Air and dirt pass from a robot's suction duct into its removable bin, and the joint between them must not leak at 900 Pa. Both openings are 48 mm wide and 13 high, with corners of 3, and face each other squarely.

The two faces are 2.7 mm apart when the bin is seated. Both lean 1 degree from upright, so the gap is 3.3 mm when the bin's lower edge first slides past, from above. The bin is taken out daily. Around the duct's opening the face is flat for 4.4 mm above it and at least 5 mm at the ends. The seal belongs on the duct, not on the bin, which gets washed. It mustn't narrow the passage or push the bin away noticeably. One per robot, for 100,000 robots a year.

The seal has to follow a gap that closes as the bin slides in, with little force. I choose soft foam 4 mm thick. When the bin's edge first passes, it is squeezed by 0.7 mm, and only at the end by 1.3 mm, a third of its thickness. So the bin rubs lightly on the way and seals when seated.

It is a ring die-cut from sheet and stuck to the duct with adhesive. The inside matches the opening, 48 by 13 mm with corners of 3, so no edge stands in the air where hair could catch. The ring is 4.2 mm wide all round, which makes it 56.4 by 21.4 mm outside. That uses nearly all of the 4.4 mm of flat face above the opening. It also keeps the ring a little wider than it is thick, so the sliding bin is less likely to roll it over.

CAD program (build123d, mm):

```python
"""Nozzle gasket."""

from build123d import *

DRAFT = 1
INLET_Y = 24
INLET_Z = (42, 55)
NOZZLE_FOAM = 4


def rect(x0, x1, y0, y1, r=0):
    with BuildSketch() as s:
        with Locations(((x0 + x1) / 2, (y0 + y1) / 2)):
            RectangleRounded(abs(x1 - x0), abs(y1 - y0), r) if r else Rectangle(abs(x1 - x0), abs(y1 - y0))
    return s.sketch


def centred(w, h, r=0, x=0, y=0):
    return rect(x - w / 2, x + w / 2, y - h / 2, y + h / 2, r)


def pad(sketch, z0, z1, draft=DRAFT, at=Location(), mode=Mode.ADD, r=0):
    """Extrudes a sketch from z0 to z1, narrowing by the draft, at one place or several; r rounds the edges at z1."""
    faces = [f for s in (sketch if isinstance(sketch, list) else [sketch]) for f in s.faces()]
    solids = extrude(faces, amount=abs(z1 - z0), dir=(0, 0, 1), taper=draft, clean=False, mode=Mode.PRIVATE).solids()
    solids = [s.fillet(r, s.faces().sort_by(Axis.Z)[-1].edges()) if r else s for s in solids]
    solids = [s.mirror(Plane.XY) if z1 < z0 else s for s in solids]
    add([place * Pos(0, 0, z0) * s for place in (at if isinstance(at, list) else [at]) for s in solids], mode=mode)


def pocket(sketch, mouth, floor, draft=DRAFT, at=Location(), r=0):
    pad(sketch, mouth, floor, draft, at, Mode.SUBTRACT, r)


def inlet_outline(grow):
    return centred(2 * (INLET_Y + grow), INLET_Z[1] - INLET_Z[0] + 2 * grow, 3 + grow)


with BuildPart() as p:
    pad(inlet_outline(4.2), 0, NOZZLE_FOAM, 0)
    pocket(inlet_outline(0), 0, NOZZLE_FOAM, 0)

result = p.part
```
